Design the front half of an indoor toy robot's trunk, 100,000 a year, in mm from the floor (z), the middle plane (x) and the joint with the rear half (y = 0, front negative). The rear half brings 2.6 screws at (x, z) ±19.5, 175; ±28.7, 201.5 and ±28, 236.5, and shares the shoulder sleeves at z 219 (12 mm at x ±22.8, narrowing evenly to 11.7 at the side wall) and the helmet's neck, 18 wide and 21.2 from front to back, grooved front and back to 16 from z 229.5 to 231.1; the pelvis enters with side tongues (front edges y −9.3) and 1.9 thick forks round the lowest screws. It carries a 27 mm speaker at z 176.5 clamped at ±17.5, 184.5, a board at y −16 with holes 43.2 × 28 apart about z 209, a sensor block (screws ±19) with three 6.4 sleeves 10 apart at z 212, and a collar with 2.3 pegs at ±14.6, 232.8; the waist takes 3.5 N m, the neck 50 N upward.

All that this shell holds, except the collar, can be laid in from behind, so I mould it in ABS with one pull along y and let every boss and rib grow from the 1.6 mm wall toward the joint. A cross deck, 1.2 mm at its free edge, enters the neck's groove and takes the lift. Each shoulder sleeve lies in half bores 0.2 mm wider than its taper, one of 11.9 mm in the side wall and one of 12.1 mm in an inner rib, about 11 mm from end to end, so the arm can't tilt it much.

For the waist moment, ribs at z 176 and 188.4 meet each tongue's front edge, and a shoulder round each lowest boss backs the fork. Those two bosses are stout, so their pilots go 15 mm deep to core them. A ring with a ledge centres the speaker behind two slots. The three sensor holes are 6.6 mm and countersunk outside. The collar's holes run along y, like the mould.

The model, in build123d:

```python
"""Torso front."""

from bisect import bisect
from functools import cache
from itertools import accumulate
from math import acos, cos, hypot, pi, radians, sin, sqrt, tan
from build123d import *

WALL, RIB = 1.6, 1.1
DRAFT, PIN_DRAFT = tan(radians(1.2)), tan(radians(0.65))
PIVOT_PLAY = 0.2
BIG, SMALL = 2.6, 2.3            # thread-forming screws
PILOT, PILOT_DEPTH = {BIG: 2.05, SMALL: 1.8}, 11
SPIGOT = 1.2
LEFT = (1, 0, 0)
FRONT = (0, -1, 0)
BACK = (0, 1, 0)
UP = (0, 0, 1)
SHOULDER_Z, HELMET_Z = 219, 261.5
WAIST_TONGUE, WAIST_RIBS = (-9.45, 6.05), (176, 188.4)                # where the torso's ribs meet the tongues of the pelvis: y, z
TONGUE_X = 23.7
CRANK_X = (20.6, 22.8, 38)
SLEEVE_D = 12
BEARING_X = (26.2, 27.6)
TRUNK_ROWS = [(155, -27.4, 27.4, -23.4, 21.6, 2.6), (164, -29, 29, -24.6, 21.4, 2.6), (174, -30.2, 30.2, -27, 21.4, 2.6), (187, -33.5, 33.5, -28, 21.5, 2.8),
              (202, -35.6, 35.6, -28.5, 21.6, 3.2), (222, -36, 36, -27, 21.6, 3.4), (242, -35.2, 35.2, -25, 21.6, 3.4), (253.2, -33.6, 33.6, -22.6, 21.4, 3.2)]
TRUNK_ENDS = (None, (5, 0.14, 0.16))
CHEST_ROWS = [(187, 13, 24.5, 28, 12), (203.5, 19.5, 35.6, 36.7, 19), (234, 25, 30.3, 37.4, 24.5), (250, 23, 26.4, 30.6, 19.4)]
BACK_ROWS = [(181, 28.6, 23.5, 30.9, 19.5), (203.5, 31.5, 23.5, 36.7, 17), (234, 31.5, 23.5, 37.4, 17), (250, 26.6, 23.5, 30.6, 18)]
SLOPE = ((0, -32, 228.5), (0, -1, 1))                                 # a point and the normal of the face that carries the collar
SKIRT = [(7, 157), (11, 158.6), (17, 163.5), (29, 168), (45, 170)]    # lower edge of the torso: x, z
TORSO_SCREWS, WAIST_FIN = [(19.5, -5.4, 175), (28.7, -9, 201.5), (28, -9, 236.5)], 2
WAIST_PILOT = 15                                                      # the lowest screws' pilots core their stout bosses down to the wall
DECK_Z, NECK = (229.6, 231), (9, 8)
WINDOW_Z = 212
WINDOW_PITCH = 10
WINDOW_D = 6.6
CHEST_DISC, CHEST_DISC_D = (31, 223), 10
GRILLE = [(4, 161), (9, 162.5), (15.5, 169), (17, 173), (15, 177), (9, 179.5), (3, 179.5), (0, 177.2)]
GRILLE_SLOTS = [(9, 168.4), (11.6, 173.4)]                            # half length, z
COLLAR_PEG, COLLAR_PEG_D = (14.6, 232.8), 2.4
SPEAKER_Z, SPEAKER_Y, SPEAKER_D, SPEAKER_SCREW = 176.5, -21.2, 27, (17.5, 184.5)
SPEAKER_DEPTH, SPEAKER_PAD = 4.5, (11, 1.5)
CLAMP_Y = SPEAKER_Y + SPEAKER_DEPTH + SPEAKER_PAD[1] * 2 / 3          # squeezes the pad by a third
SENSOR_Y = (-30.4, -22.5)
SENSOR_SCREW_X = 19
BOARD_Y = -16
BOARD_Z = 209
BOARD_SCREW = (21.6, 14)
HELMET_R, VISOR_Y, HELMET_BACK = 28.5, -12.3, 21
VISOR_RIM = -8.6
LAMP_X = (28.8, 29.9, 38.8)
LAMP_DISC_D = 19.4


def blend(rows, z):
    """The sizes at height z, on a curve that passes through the rows and never overshoots them; it runs straight on past the last."""
    rates = [[(v - u) / (b[0] - a[0]) for u, v in zip(a, b)] for a, b in zip(rows, rows[1:])]
    slopes = [rates[0], *([2 * p * q / (p + q) if p * q > 0 else 0 for p, q in zip(a, b)] for a, b in zip(rates, rates[1:])), rates[-1]]
    if not rows[0][0] <= z <= rows[-1][0]:
        end = 0 if z < rows[0][0] else -1
        return [v + rate * (z - rows[end][0]) for v, rate in zip(rows[end], slopes[end])]
    k = min(max(bisect([r[0] for r in rows], z) - 1, 0), len(rows) - 2)
    h = rows[k + 1][0] - rows[k][0]
    t = (z - rows[k][0]) / h
    return [(1 + 2 * t) * (1 - t) ** 2 * a + t * (1 - t) ** 2 * h * p + t * t * (3 - 2 * t) * b + t * t * (t - 1) * h * q
            for a, b, p, q in zip(rows[k], rows[k + 1], slopes[k], slopes[k + 1])]


def stations(rows, wall, ends, count):
    """Sections at even steps, set in by wall. An end is None (open), or (depth, share across x, share across y) by which it rounds off."""
    def section(share, inset):
        low, high = (z + way * (inset if end else -2 * (inset > 0) - inset) for z, way, end in zip((rows[0][0], rows[-1][0]), (1, -1), ends))
        z = low + (high - low) * (1 - cos(share * pi)) / 2
        size, below, above = blend(rows, z), blend(rows, z - 1.5), blend(rows, z + 1.5)
        for k in range(1, 5):
            size[k] += inset * hypot(1, (above[k] - below[k]) / 3) * (1 if k % 2 else -1)
        for end, left in zip(ends, (z - low, high - z)):
            if end and left < end[0] - inset:
                drop = 1 - sqrt(1 - (0.99 * (1 - left / (end[0] - inset))) ** 2)
                for k, part in ((1, end[1]), (3, end[2])):
                    step = (size[k + 1] - size[k]) / 2 * part * drop
                    size[k], size[k + 1] = size[k] + step, size[k + 1] - step
        return size

    fine = [section(i / 400, wall) for i in range(401)]
    run = [0, *accumulate(hypot(b[0] - a[0], max(abs(v - u) for u, v in zip(a[1:5], b[1:5]))) for a, b in zip(fine, fine[1:]))]
    return [fine[min(bisect(run, run[-1] * i / (count - 1) - 1e-9), 400)] for i in range(count)]


def seam_plane(pull, side, seam=(0, 0), past=0):
    """The parting of two half shells, facing the half on that side. seam: where it lies at z = 0, and its slope."""
    at = seam[0] - side * past
    return Plane((at, 0, 0), z_dir=(side, 0, -side * seam[1])) if pull == "x" else Plane((0, at, 0), z_dir=(0, side, -side * seam[1]))


def skin(rows, pull, side, wall=0, ends=(None, None), seam=(0, 0), count=16):
    """Half of a smooth body through rows (z, x0, x1, y0, y1, fullness), with draft along pull ("x" or "y").
    With wall it is the room inside, which reaches past the parting and past an open end."""
    tilts, wires = (1 if ends[0] else -1, -1 if ends[1] else 1), []
    for z, x0, x1, y0, y1, fullness in stations(rows, wall, ends, count):
        u0, u1, crown = (y0, y1, x1 if side > 0 else x0) if pull == "x" else (x0, x1, y1 if side > 0 else y0)
        base = seam[0] + seam[1] * z - side * 1.2
        tilt = tilts[0] + (tilts[1] - tilts[0]) * (z - rows[0][0]) / (rows[-1][0] - rows[0][0])
        corner = 2 ** (-1 / fullness)
        p = 2 * corner - 1.15
        q = (4 * corner - 1 - p) / 2
        poles = []
        for across, up in ((1, 0), (1, p), (q, q), (p, 1), (-p, 1), (-q, q), (-1, p), (-1, 0)):
            lean = DRAFT * abs(crown - base) * up
            u = (u0 + u1) / 2 + across * max((u1 - u0) / 2 - lean, 0.3)
            v, w = base + (crown - base) * up, z + lean * tilt
            poles.append((v, u, w) if pull == "x" else (u, v, w))
        arch = Edge.make_bspline(poles, [0, 0, 0, 0, 1, 2, 2, 3, 4, 4, 4, 4], 3)
        wires.append(Wire([arch, Edge.make_line(poles[-1], poles[0])]))
    return Solid.make_loft(wires).split(seam_plane(pull, side, seam, 0.6 * (wall > 0)))


def plate(rows, side, wall=0):
    """A faceted chest or back plate through rows (z, half width and depth of its middle face, half width and depth at its side)."""
    wires = []
    for k, (z, middle, depth, half, flank) in enumerate(rows):
        end = (k == 0) - (k == len(rows) - 1)
        corners = [(half, -3), (half - (flank + 3) * DRAFT, flank, 3), (middle, depth, 3)]
        outline = inset([*((x, side * y, *r) for x, y, *r in corners), *((-x, side * y, *r) for x, y, *r in corners[::-1])], wall)
        wires.append(Plane((0, 0, z + wall * (end or (0.6 if k == 1 else 0))), x_dir=LEFT, z_dir=(0, -side * end * DRAFT, 1)) * polygon(outline))
    return Solid.make_loft(wires, True).split(seam_plane("y", side, past=0.6 * (wall > 0)))


def polygon(corners):
    """A closed outline through corners (u, v) or (u, v, radius)."""
    runs = []
    for a, b, c in zip(corners[-1:] + corners[:-1], corners, corners[1:] + corners[:1]):
        at = Vector(b[:2])
        u, v = (Vector(a[:2]) - at).normalized(), (Vector(c[:2]) - at).normalized()
        half = acos(max(-1, min(1, u.dot(v)))) / 2
        runs.append((at + u * (b[2] / tan(half)), at + (u + v).normalized() * (b[2] / sin(half) - b[2]), at + v * (b[2] / tan(half))) if len(b) > 2 else (at,))
    edges = []
    for run, following in zip(runs, runs[1:] + runs[:1]):
        edges += [Edge.make_three_point_arc(*run)] if len(run) > 1 else []
        edges.append(Edge.make_line(run[-1], following[0]))
    return Wire(edges)


def inset(corners, by):
    """The same corners, set in all round."""
    by *= 1 if sum(a[0] * b[1] - a[1] * b[0] for a, b in zip(corners, corners[1:] + corners[:1])) > 0 else -1
    moved = []
    for a, b, c in zip(corners[-1:] + corners[:-1], corners, corners[1:] + corners[:1]):
        u, v = (Vector(b[:2]) - Vector(a[:2])).normalized(), (Vector(c[:2]) - Vector(b[:2])).normalized()
        shift = Vector(-u.Y - v.Y, u.X + v.X) * (by / (1 + u.dot(v)))
        moved.append((b[0] + shift.X, b[1] + shift.Y, *(max(r - by * (1 if u.cross(v).Z > 0 else -1), 0.3) for r in b[2:])))
    return moved


def rectangle(u0, u1, v0, v1, *radius):
    return [(u0, v0, *radius), (u1, v0, *radius), (u1, v1, *radius), (u0, v1, *radius)]


def both_sides(half):
    """An outline that is symmetric about u = 0, from its half."""
    return [*half, *((-u, *rest) for u, *rest in half[::-1] if u)]


def polar(radius, angle):
    return radius * cos(radians(angle)), radius * sin(radians(angle))


def at_y(y):
    """The plane (x, z) at y; heights run along -y, toward the front."""
    return Plane.XZ.offset(-y)


def pad(plane, outline, height, draft=0.7):
    """An outline raised from a plane, its sides leaning in by draft degrees (out, if negative)."""
    if not draft:
        return Solid.extrude(plane * Face(polygon(outline)), plane.z_dir * height)
    return Solid.make_loft([plane * polygon(outline), plane.offset(height) * polygon(inset(outline, abs(height) * tan(radians(draft))))], True)


def rib(plane, outline, height):
    """A rib, from its free edge to its thicker root."""
    return pad(plane, outline, height, -0.6)


def block(x0, x1, y0, y1, z0, z1):
    return Solid.make_box(abs(x1 - x0), abs(y1 - y0), abs(z1 - z0), Plane((min(x0, x1), min(y0, y1), min(z0, z1))))


def rod(start, end, d, d_end=None):
    """A cylinder or cone between two points."""
    axis = Vector(end) - Vector(start)
    at = Plane(Vector(start), z_dir=axis)
    return Solid.make_cylinder(d / 2, axis.length, at) if d_end in (None, d) else Solid.make_cone(d / 2, d_end / 2, axis.length, at)


def cone(start, end, d, grows=1):
    """A drafted pin or core that is d across at its start, and grows (or, with -1, narrows) toward its end."""
    return rod(start, end, d, d + grows * 2 * PIN_DRAFT * (Vector(end) - Vector(start)).length)


def turned(profile, start=(0, 0, 0), way=UP, seam=None):
    """A profile of (radius, height) revolved about the axis that leaves start along way; seam: the side on which it closes."""
    return Solid.revolve(Plane.XZ * Face(polygon(profile)), 360, Axis.Z).moved(Location(Plane(Vector(start), x_dir=seam, z_dir=Vector(way))))


def socket(mouth, way, d, outside, length, depth=PILOT_DEPTH):
    """A tube that opens along way, with a lead-in, a drafted bore of d and a root that lies length behind its mouth."""
    r, hole, depth = outside / 2, d / 2, min(depth, length - 0.5)
    return turned([(0, -depth), (hole - depth * PIN_DRAFT, -depth), (hole, -0.3), (hole + 0.25, 0), (r - 0.2, 0), (r, -0.3), (r + length * PIN_DRAFT, -length), (0, -length)], mouth, way)


def boss(at, way, d, length, depth=PILOT_DEPTH):
    """A screw boss whose tip is at `at` and looks along way."""
    return socket(at, way, PILOT[d], 2 * d + 0.1, length, depth)


def half_shell(outside, room, fittings, seam):
    """A half shell with its bosses and ribs, which grow out of the wall and may reach past the parting."""
    with BuildPart() as shell:
        add(outside)
        with BuildPart(mode=Mode.SUBTRACT):
            add(room)
            add(fittings, mode=Mode.SUBTRACT)
        proud = [f for f in fittings if min(seam.to_local_coords(Vector(v)).Z for v in f.vertices()) < -0.3]
        if proud:
            add([end for f in proud for end in (f & seam * block(-400, 400, -400, 400, -50, 0)).solids()])
    return shell.part


def pair(points):
    """Points (x, ...) on both sides of the robot."""
    return [(side * x, *rest) for x, *rest in points for side in (1, -1)]


def slope(offset=0):
    """The face that carries the collar; its normal points into the torso."""
    return Plane(Vector(SLOPE[0]), x_dir=LEFT, z_dir=-Vector(SLOPE[1])).offset(offset)


@cache
def torso_body(side, wall=0):
    """Trunk and chest plate (-1), or trunk and back plate (1)."""
    with BuildPart() as body:
        add(skin(TRUNK_ROWS, "y", side, wall, TRUNK_ENDS))
        add(plate(BACK_ROWS if side > 0 else CHEST_ROWS, side, wall))
        if side < 0:
            split(bisect_by=slope(wall))
    return body.part


def torso_fittings(side):
    """The deck that holds the helmet's neck, the shoulder bearings, and the ribs that hold the pelvis upright."""
    deck = rib(at_y(0), rectangle(-39, 39, DECK_Z[0] + 0.1, DECK_Z[1] - 0.1), -side * 36)
    deck -= pad(at_y(-side), rectangle(-NECK[0] - 0.2, NECK[0] + 0.2, 220, 240), -side * (NECK[1] + 1.15))
    bearings = [rib(at_y(0), rectangle(x * BEARING_X[0], x * BEARING_X[1], SHOULDER_Z - 9, DECK_Z[0] + 0.6), -side * 32) for x in (1, -1)]
    return [deck, *bearings, *(rib(at_y(WAIST_TONGUE[side > 0]), rectangle(x * (TONGUE_X - RIB), x * 37, z - 0.65, z + 0.65), -side * 20) for x in (1, -1) for z in WAIST_RIBS)]


def torso_openings(side):
    """Skirt, shoulder bores and the helmet's well."""
    skirt = both_sides([(SKIRT[-1][0], 140), *SKIRT[::-1]])
    helmet = helmet_form(-0.7) if side > 0 else cone((0, 1, HELMET_Z), (0, -40, HELMET_Z), 2 * HELMET_R + 1.6, -1)
    lamps = [pad(at_y(1), rectangle(-LAMP_X[1] - 0.5, LAMP_X[1] + 0.5, HELMET_Z - LAMP_DISC_D / 2 - 1.1, 280), 30)] if side < 0 else []
    return [pad(at_y(-side), skirt, -side * 40), *lamps, *(cone((x * CRANK_X[1], 0, SHOULDER_Z), (x * 40, 0, SHOULDER_Z), SLEEVE_D + PIVOT_PLAY, -1) for x in (1, -1)),
            Pos(0, 0, HELMET_Z) * helmet if side > 0 else helmet]


def board_screws():
    return [(x, BOARD_Y, BOARD_Z + way * BOARD_SCREW[1]) for x, way in ((BOARD_SCREW[0], 1), (-BOARD_SCREW[0], 1), (BOARD_SCREW[0], -1), (-BOARD_SCREW[0], -1))]


def chest_discs():
    """The two round buttons on the chest's side facets."""
    (z0, m0, d0, h0, f0), (z1, m1, d1, h1, f1) = CHEST_ROWS[1:3]
    t = (CHEST_DISC[1] - z0) / (z1 - z0)
    middle, depth, half, flank = (a + (b - a) * t for a, b in ((m0, m1), (d0, d1), (h0, h1), (f0, f1)))
    y = -depth + (CHEST_DISC[0] - middle) * (depth - flank) / (half - 0.5 - middle)
    return [turned([(0, -0.8), (CHEST_DISC_D / 2 + 1, -0.8), (CHEST_DISC_D / 2 - 0.6, 0.5), (0, 0.5)], (x * CHEST_DISC[0], y, CHEST_DISC[1]),
                   (x * (depth - flank), middle - half + 0.5, 0)) for x in (1, -1)]


def window_places():
    """The middle of each sensor window on the chest's face, and that face's normal."""
    (z0, _, d0, *_), (z1, _, d1, *_) = CHEST_ROWS[1:3]
    return [(Vector(k * WINDOW_PITCH, -d0 + (d0 - d1) * (WINDOW_Z - z0) / (z1 - z0), WINDOW_Z), Vector(0, z0 - z1, d0 - d1).normalized()) for k in (-1, 0, 1)]


def window_mouths():
    """The countersunk holes of the three sensor windows."""
    return [cut for at, way in window_places() for cut in (rod(at + Vector(0, 3, 0), at + Vector(0, -2, 0), WINDOW_D), rod(at - way * 0.9, at + way, WINDOW_D - 0.4, WINDOW_D + 3.4))]


@cache
def make_torso_front():
    x, y, z = TORSO_SCREWS[0]
    r = SPEAKER_D / 2
    fittings = torso_fittings(-1) + [boss(at, BACK, BIG, 30, WAIST_PILOT) for at in pair(TORSO_SCREWS[:1])] + [boss(at, BACK, BIG, 30) for at in pair(TORSO_SCREWS[1:])]
    fittings += [turned([(2, 0), (BIG + 1.1, 0), (BIG + 1.3, 22), (2, 22)], at, FRONT) for at in pair([(x, y - SPIGOT - WAIST_FIN, z)])]
    fittings += [boss(at, BACK, SMALL, 22) for at in board_screws() + pair([(SENSOR_SCREW_X, SENSOR_Y[1] - 1.5, WINDOW_Z), (SPEAKER_SCREW[0], CLAMP_Y, SPEAKER_SCREW[1])])]
    fittings.append(turned([(r + 0.2, -1.8), (r + 1.2, -1.8), (r + 1.4, 10), (r - 0.8, 10), (r - 0.7, 0), (r + 0.15, 0)], (0, SPEAKER_Y, SPEAKER_Z), FRONT))
    with BuildPart() as grille:
        add(skin(TRUNK_ROWS, "y", -1, -0.8, TRUNK_ENDS))
        add(pad(at_y(-15), both_sides(GRILLE), 16, 1), mode=Mode.INTERSECT)
        add([pad(at_y(-14), rectangle(-20, 20, at - 0.7, at + 0.7), 18, -0.7) for _, at in GRILLE_SLOTS], mode=Mode.SUBTRACT)
    with BuildPart() as front:
        add(half_shell(torso_body(-1) + grille.part + chest_discs(), torso_body(-1, WALL), fittings, seam_plane("y", -1)))
        add(torso_openings(-1) + window_mouths(), mode=Mode.SUBTRACT)
        add([pad(at_y(-22.4), rectangle(-half, half, at - 0.65, at + 0.65), 8) for half, at in GRILLE_SLOTS], mode=Mode.SUBTRACT)
        add([rod((u, -22, v), (u, -32, v), COLLAR_PEG_D) for u, v in pair([COLLAR_PEG])], mode=Mode.SUBTRACT)
    return front.part


def helmet_form(wall=0, bead=False):
    """A ball round the visor that runs back into a rounded hood; inside, a bead backs the visor's rim."""
    r, back = HELMET_R - wall, HELMET_BACK - wall
    hood = 17.5 - wall
    with BuildSketch(Plane.XY) as profile:
        with BuildLine():
            ThreePointArc((0, VISOR_Y - r), (r * sqrt(0.5), VISOR_Y - r * sqrt(0.5)), (r, VISOR_Y))
            step = [(r, VISOR_RIM + 0.1), (r - 1.4, VISOR_RIM + 0.25), (r - 1.4, VISOR_RIM + 1.2), (r, VISOR_RIM + 1.4)] if bead else []
            Polyline((r, VISOR_Y), *step, (r, back - hood - 1))
            ThreePointArc((r, back - hood - 1), (r - hood + polar(hood, 42)[0], back - hood - 1 + polar(hood, 42)[1]), (r - hood + polar(hood, 84)[0], back - hood - 1 + polar(hood, 84)[1]))
            Polyline((r - hood + polar(hood, 84)[0], back - hood - 1 + polar(hood, 84)[1]), (0, back), (0, VISOR_Y - r))
        make_face()
    return Solid.revolve(profile.face().rotate(Axis.Y, 90), 360, Axis.Y)


result = make_torso_front()
```
